A therapist closes and opens the thigh strap of a powered leg many times a day, and needs something to pull on.

- The strap is flat webbing, 104 mm wide and 3 thick, held by hook and loop behind it. It ends 45 mm outward of the thigh's mid-line, which is the datum.
- The pull must start at the strap's lower edge, so that the tape peels from a corner.
- The leg's housing stands outward of the strap and reaches to 197 mm. The tab must be easy to reach in front of it, but must not stick out past it, where a hand rail passes.
- It is sewn to the strap's front and takes a hand pull of 100 N.
- It touches clothing and is washed with the strap.
- 120 a year.

The tab has to bend with the strap and go through the wash, so it is a strip of webbing, cut to shape and sewn on. It is cut 217 mm long from webbing 25 wide and 3 thick. The last 25 mm are folded back over the front and sewn down, which leaves it 192 mm long, with an end 6 thick.

It starts at the thigh's mid-line. The first 45 mm lie on the strap and give the seam its length, and the other 147 mm are free to hold. It ends at 192 mm, just inside the housing's outer side, so a hand finds it there and the hand rail clears it.

Its lower edge lies along the strap's, and it takes up only the lowest 25 of the strap's 104 mm, so a pull starts the peel at the corner. A pull of 100 N on 25 x 3 mm is under 1.4 MPa, light work for woven webbing. It is the hand that needs the width and the thick end. With friction of about 0.4 on each face, thumb and finger would have to pinch a plain strip with 100 / (2 x 0.4) = 125 N, and few hands manage 100 N. Against the folded end's step of 3 mm, a pinch of 60 N is enough: friction holds 2 x 0.4 x 60 = 48 N, and the step takes the other 52 N. Wound round a finger, a strip only 7 mm wide cuts in; at 25 mm the same pull presses with 7 / 25 = 28% of the pressure. The corners are rounded by 2 mm so that they don't catch on clothing.

CAD program (FreeCAD, mm):

```python
"""Thigh strap tab. The strap's pull tab, which lies across the front of the cover."""

import FreeCAD as App
import Part
from FreeCAD import Vector

WEB_T = 3


def block(xs, ys, zs, r):
    """A box between limits, with its edges along Y rounded."""
    low, size = zip(*((min(v), abs(v[1] - v[0])) for v in (xs, ys, zs)))
    box = Part.makeBox(*size, Vector(*low))
    return box.makeFillet(r, [e for e in box.Edges if e.BoundBox.YLength > size[1] / 2])


def about(half, middle=0):
    return middle - half, middle + half


tab = block((0, 192), (-WEB_T, 0), about(12.5, 9), 2)  # its lower edge, at -3.5, lies along the strap's
end = block((167, 192), (-2 * WEB_T, -WEB_T), about(12.5, 9), 2)  # the end, folded back over the front and sewn down

result = tab.fuse(end).removeSplitter()
Part.show(result)
```
